In our air regulator a pin stands on the valve and does three things: it passes the diaphragm's push down, closes a relief hole in the diaphragm's button, and leads outlet pressure into the valve.

Heights are from the valve seat. The valve body ends at +1 mm, with a hole 2.5 mm wide and 5 mm deep that continues as a passage; the pin must stay fixed in it. Outlet air surrounds the pin up to +20 mm. The housing guides it in a 3.2 mm bore that ends at +25.7 mm. With the valve shut, the button's relief hole, 1.5 mm in diameter, has its lower edge at +28.9 mm, inside a rubber funnel that opens to 3 mm. The button may tilt slightly.

The stroke is 2 mm. The push is the return spring plus seal drag: 19 + 2 × 5 + 9 = 38 N. Air is oily and damp, 0 to 50 °C. Yearly need: 50,000.

A slim round part with a ball end is a lathe job. I turn it from brass, which cuts easily and doesn't rust in damp air.

The shank is 3 mm in diameter, 0.1 mm clear of its guide all round. The upper end is a half ball, which closes the relief hole even if the button tilts. Resting on the 1.5 mm hole, the ball enters it by 0.2 mm, and this sets the pin's overall length at 32.1 mm.

The foot is 2.52 mm in diameter and 4 mm long, a press fit in the valve's 2.5 mm hole. The shoulder above it lands on the valve body and fixes the height.

Outlet air enters through a 1 mm cross hole, 2.5 mm above the shoulder, and runs down a 1.2 mm bore through the foot. Above the shoulder, the pin is weakest at the cross hole, where about 4.1 mm² remains: 38 / 4.1 = 9 MPa, which is low for brass.

The part in CadQuery (millimetres):

```python
"""Valve pin, ball end up. The pin's own heights count from its shoulder, 1 mm above the valve seat."""

from math import sqrt
import cadquery as cq

PORT_Z = 125
LEDGE = 16
GUIDE_TOP = 12.7
ROOF = -11
RELIEF_D = 1.5
RELIEF_SEAL_T = 1.2
SEAT_LIP = 2
STROKE = 2
PIN_D, PIN_FIT, PIN_GRIP, PIN_BORE, PIN_TIGHT = 3, 2.5, 4, 1.2, 0.02


def drilled(d, top, depth, way=-1):
    """The section of a hole that ends in the drill's point."""
    return (
        cq.Workplane("XZ")
        .polyline([(0, top), (d / 2, top), (d / 2, top + way * depth), (0, top + way * (depth + 0.3 * d))])
        .close()
    )


BUTTON_Z = GUIDE_TOP + STROKE - LEDGE
RELIEF_SEAT = BUTTON_Z + RELIEF_SEAL_T
ROOF_Z = PORT_Z + ROOF
SEAT_Z = ROOF_Z - SEAT_LIP
NOSE_Z = 1
PIN_BALL = PORT_Z + LEDGE + RELIEF_SEAT - sqrt(PIN_D**2 - RELIEF_D**2) / 2 - SEAT_Z - NOSE_Z
PIN_FOOT = [(PIN_FIT / 2 - 0.15, -PIN_GRIP), ((PIN_FIT + PIN_TIGHT) / 2, -PIN_GRIP + 0.5), ((PIN_FIT + PIN_TIGHT) / 2, 0), (PIN_D / 2, 0)]
BALANCE_Z = 2.5

pin = (
    cq.Workplane("XZ")
    .polyline([(0, -PIN_GRIP), *PIN_FOOT, (PIN_D / 2, PIN_BALL)])
    .threePointArc(
        (PIN_D / 2 * sqrt(0.5), PIN_BALL + PIN_D / 2 * sqrt(0.5)),
        (0, PIN_BALL + PIN_D / 2),
    )
    .close()
    .revolve(360, (0, 0), (0, 1))
)

# Outlet pressure gets into the valve this way
pin = pin.cut(drilled(PIN_BORE, -PIN_GRIP, PIN_GRIP + BALANCE_Z + 1, 1).revolve(360, (0, 0), (0, 1)))
pin = pin.cut(
    cq.Workplane("YZ")
    .center(0, BALANCE_Z)
    .circle(PIN_BORE / 2 - 0.1)
    .extrude(PIN_D, both=True)
)

result = pin
```
